Each ultraviolet lamp has three LED boards, and the heat of each must pass into an aluminium housing. Design the layer between board and housing; 300 are needed a year.

The board is 264 mm long, 35 mm wide and 0.8 mm thick. Along its centre line it has seven M3 screws, 32 mm apart, the middle one at the board's centre. The housing's seat is flat and 37 mm wide, and boards follow each other every 268 mm. A board carries 28 LEDs of 1.3 W each, and nearly all of that turns to heat. The layer should cost no more than 2 K between an LED's surroundings and the housing. It must fill the small unevenness of an extruded surface, and it has to last beside ultraviolet light at some 60 °C.

Paste would conduct well, but it is messy to spread evenly over 264 mm and doesn't hold the board between its screws. A silicone sheet filled with ceramic, sticky on both faces, does both, and silicone stands heat and ultraviolet light.

It is 0.3 mm thick and conducts 3 W/m K. If the heat of one LED spreads over 10 × 10 mm of board, the drop is 1.3 × 0.0003/(3 × 0.0001) = 1.3 K, within the 2 K. Twice the thickness would exceed them.

The outline is the board's own, 264 × 35 mm, so no part of the board hangs over air. Seven holes of 3.4 mm let the screws through without dragging on the sheet. It is cut by laser from the roll, without a tool. Rolling it on keeps air from staying under an LED.

The part in CadQuery (millimetres):

```python
"""Thermal pad."""

import cadquery as cq

M3_CLEAR = 3.4
LED_BOARD = (264, 35)
LED_PITCH = 16
LEDS_IN_STRING = 7
LED_SCREW_X = [k * LED_PITCH for k in range(1 - LEDS_IN_STRING, LEDS_IN_STRING, 2)]  # a screw amid every four LEDs
THERMAL_PAD_T = 0.3

pad = (
    cq.Workplane("XY")
    .rect(*LED_BOARD)
    .pushPoints([(x, 0) for x in LED_SCREW_X])
    .circle(M3_CLEAR / 2)
    .extrude(THERMAL_PAD_T)
)

result = pad
```
